Design the small hand lever for the swivel lock of a vise. It slides through a cross hole in an upright nut; the hole is 11.5 mm across, the nut 26 mm in diameter.

Measured from the nut's axis, the body's side wall is 30 mm away on one side; the other side is free. The user must be able to pull on a long end and, when something is in the way, slide the lever through and take the next half turn. So its short end has to pass the wall.

The lock needs 11 N·m from a 100 N pull. Expect people to pull twice as hard. The lever must not fall out of the nut, ever, and is never taken out. Oil, filings, bare hands. 2,000 a year.

The lever is a plain 11 mm rod, 142 mm long overall, with a knob at each end, 15 mm across and 9 long. The knobs can't pass the 11.5 mm hole, so it stays in the nut for good.

Slid to one side, the far end is 120 mm from the axis: 100 N at 110 mm gives the 11 N·m. The short end then stands only 22 mm from the axis and passes the wall at 30 mm.

The rod bends where it leaves the nut. 100 N × 97 mm / 131 mm³ = 74 MPa, and twice that under a hard pull, well below the 355 MPa of S355.

The knobs are upset from the rod itself, so there are no loose balls or pins. One is formed first, the second once the rod is through the nut. Both are rounded for the hand.

The part in CadQuery (millimetres):

```python
"""Lock handle. A rod whose ends are upset into knobs, the second once it is in the nut.

Drawn upright, with the origin at the middle of its length; in use it lies level, across the nut's axis.
"""

import cadquery as cq

LOCK_BAR_D = 11
LOCK_BAR_L = 142
KNOB_D = 15
KNOB_L = 9

end, r, knob = LOCK_BAR_L / 2, LOCK_BAR_D / 2, KNOB_D / 2
shoulder = end - KNOB_L

result = (
    cq.Workplane("XZ")
    .moveTo(0, -end)
    .lineTo(knob - 6, -end)
    .tangentArcPoint((knob, -end + 6), relative=False)
    .lineTo(knob, -shoulder - 1.5)
    .tangentArcPoint((knob - 1.5, -shoulder), relative=False)
    .lineTo(r, -shoulder)
    .lineTo(r, shoulder)
    .lineTo(knob - 1.5, shoulder)
    .tangentArcPoint((knob, shoulder + 1.5), relative=False)
    .lineTo(knob, end - 6)
    .tangentArcPoint((knob - 6, end), relative=False)
    .lineTo(0, end)
    .close()
    .revolve(360, (0, 0, 0), (0, 1, 0))
)
```
